- Inside a snare drum, this part lifts two felts against the upper head and draws them away again by itself.
- Datum: the shell's inner wall, radius 171.5 mm. X runs from mid-depth toward the head, which lies at X 69.85; D is depth in from the wall.
- Free wall for mounting: X −46 to 0, plywood 4 mm thick.
- Drive: a nut at X 20 whose 12 mm flange pushes toward the wall, from D 13.9 with the felts just touching. It moves 0.9 mm further out and 2.4 mm back in. Its 9 mm neck, with flats 7 mm apart, points at the wall; the nut must not turn.
- Felts and their bar take 6 mm below the head, centred at D 69.5. The bar has two 3.2 mm holes, 9 mm apart along D.
- Felt load: 3 N each. Off, they clear the head by 2 mm.
- 3,000 a year.

Making the arm its own return spring saves a hinge and a coil, so it is one strip of stainless 301, 1 mm thick, cut flat and then formed with 4 mm bends. It is 16 mm wide at the foot and root, and 32 mm wide from X 12, just past a bend, up to the felts.

The foot lies on the wall on two M4 screws, 13 mm apart. The strip leaves the wall at X −19, steps in to meet the nut's flange, then runs up to a flat under the felts' bar. The felts sit 69 mm from the wall end's level and the nut 39 mm from the root, so 2.4 mm at the nut gives about 4.2 mm at the felts.

A slot 7.4 mm wide holds the nut's flats. It is 11 mm long, so the 9 mm neck stays free as the arm tilts.

The root is formed 5° further in than this fitted shape, so it always leans on the nut. That is about 4.3 mm of bending at full press: 1.5 x 190,000 x 1 x 4.3 / 39² = 806 MPa, before the felts' load. Only spring temper stands it.

The felts' 3 N each set the thickness and the upper width. Full press lifts the felts only 0.9 x 69 / 39 = 1.6 mm. In a strip of 0.8 x 16 mm throughout, 6 N would bend the part past the nut alone by about 5 mm, so the felts would bear on the head with about 1 N each. At 1 x 32 mm, 6 N bends that part by about 1.4 mm, so full press gives them their 3 N each, with 0.2 mm over for the head's own give.

The two rivets through the felts' bar have 2 mm to grip, 1 mm of strip and 1 mm of bar. Their designer is asked for that grip instead of 1.8 mm.

The model, in CadQuery:

```python
"""Damper arm, as fitted.

X is the brief's. Z = 0 lies on the drum's outer wrap, 4.5 mm outside the shell's inner wall, and Z points outward: D = -4.5 - Z.
"""

from math import sqrt, tan
import cadquery as cq

M4_CLEAR = 4.5
DEPTH, SHELL_R, PLY = 139.7, 175.5, 4  # takes standard 14 inch heads
EDGE, BORE_R = DEPTH / 2, SHELL_R - PLY
WRAP_T = 0.5
WRAP_R = SHELL_R + WRAP_T
PAD_T = 5
PAD_R = 102
CROSSBAR_T = 1
RIVET_HOLE = 3.2
RIVET_PITCH = 9
ARM_W = 16
UPPER_W, UPPER_X, UPPER_ROUND = 32, 12, 2  # wider from here up to the felts, to carry their load
ARM_T = 1
ARM_BEND = 4
ARM_SCREWS = (-39, -26)
ARM_ROOT = -19  # formed 5 degrees further in than this fitted shape
ARM_FOOT = sqrt(BORE_R**2 - (ARM_W / 2) ** 2) - WRAP_R - ARM_T / 2
ARM_TOP, ARM_STEP, DAMPER_X = EDGE - PAD_T - CROSSBAR_T - ARM_T / 2, ARM_T / 2 - 18.4, 20  # the nut's flange meets the strip at Z -18.4
ARM_PATH = [(-45, ARM_FOOT), (ARM_ROOT, ARM_FOOT), (DAMPER_X - 12, ARM_STEP), (DAMPER_X + 12, ARM_STEP),
            (ARM_TOP, PAD_R - WRAP_R + 16), (ARM_TOP, PAD_R - WRAP_R - 11)]
NECK_D = 9
NECK_AF = 7
ARM_SLOT = (NECK_D + 2, NECK_AF + 0.4, 1)


def strip(path, bend, thickness, width):
    """A bent strip along a path in XZ."""
    points = [cq.Vector(x, z, 0) for x, z in path]
    dirs = [(b - a).normalized() for a, b in zip(points, points[1:])]
    normals = [cq.Vector(-d.y, d.x, 0) * (thickness / 2) for d in dirs]

    # ends of the straight runs, each with its offset to the strip's face
    ends = [(points[0], normals[0])]
    for i, p in enumerate(points[1:-1]):
        setback = bend * tan(dirs[i].getAngle(dirs[i + 1]) / 2)
        ends.append((p - dirs[i] * setback, normals[i]))
        ends.append((p + dirs[i + 1] * setback, normals[i + 1]))
    ends.append((points[-1], normals[-1]))

    left = [p + n for p, n in ends]
    right = [p - n for p, n in reversed(ends)]
    body = cq.Workplane("XZ").moveTo(right[-1].x, right[-1].y)
    for side in (left, right):
        for i, p in enumerate(side):
            if i > 0 and i % 2 == 0:
                body = body.tangentArcPoint((p.x, p.y), relative=False)
            else:
                body = body.lineTo(p.x, p.y)
    return body.close().extrude(width / 2, both=True)


screw_holes = (
    cq.Workplane("XY")
    .pushPoints([(x, 0) for x in ARM_SCREWS])
    .circle(M4_CLEAR / 2)
    .extrude(ARM_STEP - 2)
)
slot = (
    cq.Workplane("XY", origin=(DAMPER_X, 0, 0))
    .rect(ARM_SLOT[0], ARM_SLOT[1])
    .extrude(ARM_STEP - 2)
    .edges("|Z")
    .fillet(ARM_SLOT[2])
)
rivet_holes = (
    cq.Workplane("YZ", origin=(ARM_TOP, 0, PAD_R - WRAP_R))
    .rarray(1, RIVET_PITCH, 1, 2)
    .circle(RIVET_HOLE / 2)
    .extrude(2, both=True)
)

# what the narrower foot and root leave free on either side
sides = (
    cq.Workplane("XY")
    .pushPoints([(UPPER_X - DEPTH / 2, y) for y in (-ARM_W, ARM_W)])
    .rect(DEPTH, ARM_W)
    .extrude(ARM_STEP - 2)
    .edges("|Z")
    .fillet(UPPER_ROUND)
)

arm = strip(ARM_PATH, ARM_BEND, ARM_T, UPPER_W).cut(sides).cut(screw_holes).cut(slot).cut(rivet_holes)

result = arm
```
